A bench chiller carries its filled tank on a sheet-metal deck, and this part supports the deck near each rear corner: it stands on the base tray and holds the deck's underside 217.5 mm above the tray. Tray and deck each have one 5 mm hole for an M4 screw, both on the same vertical line and reachable only from outside the pair, and the tray's upturned rim stands 18.3 mm outboard of that line, the deck's downturned edge 16.5 mm. A cover screw comes through the rim 12 mm above the tray and 10 mm in front of the line, and ends 13.5 mm outboard of it. Each support carries 35 N at rest, to be doubled for a unit set down hard, in a dry cabinet where some condensation is possible; 3,000 are needed a year, and one design must serve left and right.

The part needs two flat seats, a fixed distance apart, with a thread behind each. A C folded from 1.5 mm galvanised sheet gives both with two bends and no tooling, and the zinc copes with damp.

The web is 40 mm wide and the flanges are 25 mm long. Each flange has a 5.4 mm hole for an M4 clinch nut, since no spanner reaches inside once the deck is on. The hole lies 13 mm from the web's outer face, which keeps the nut clear of the bend and the web 5 mm off the tray's rim, 3.5 mm off the deck's edge and 0.5 mm off the end of the cover screw. The support's own screws have as much play in their 5 mm holes, so it is pushed inboard while they are tightened.

The load acts 12.25 mm from the middle of the web. At 70 N that bends it with 860 N·mm; the section modulus is 40 x 1.5² / 6 = 15 mm³, so the stress is 57 MPa, well below yield. The holes sit at mid-width, so the same piece turned round fits the other side.

The model, in OpenSCAD:

```openscad
// Upright, drawn where the right-hand one stands in the cabinet.
// Origin: on the floor, under the middle of the cabinet's front; y runs to the rear, z up.
// The tray's top is at z = 22, the screws' line at x = 166, y = 365.

$fn = 96;

PLATE = 1.5;  // inner frame
BASE_T = 2;   // base
FLANGE = 25;
M4_CLINCH = 5.4;
FOOT_H = 20;
FLOOR = FOOT_H + BASE_T;
DECK = 241;
DECK_UNDER = DECK - PLATE;
FRAME_X = 166;
UPRIGHT_X = 179;
UPRIGHT_Y = 365;
UPRIGHT_W = 40;

toe = UPRIGHT_X - FLANGE;
bend = 2 * PLATE;  // outside radius; inside radius: one thickness
eps = 0.1;

// Area from the line x = left to the web, with corners of radius r about the bend centres.
module outline(r, left) {
    hull() {
        for (z = [FLOOR + bend, DECK_UNDER - bend])
            translate([UPRIGHT_X - bend, z]) circle(r);
        translate([left, FLOOR + bend - r])
            square([1, DECK_UNDER - FLOOR - 2 * (bend - r)]);
    }
}

// The folded sheet, open towards the toes of its flanges.
module channel() {
    translate([0, UPRIGHT_Y + UPRIGHT_W / 2, 0])
        rotate([90, 0, 0])
            linear_extrude(UPRIGHT_W)
                difference() {
                    outline(bend, toe);
                    outline(bend - PLATE, toe - eps);
                }
}

module fixing_holes() {
    for (z = [FOOT_H + 1, DECK - 1])
        translate([FRAME_X, UPRIGHT_Y, z])
            cylinder(d = M4_CLINCH, h = 8, center = true);
}

difference() {
    channel();
    fixing_holes();
}
```
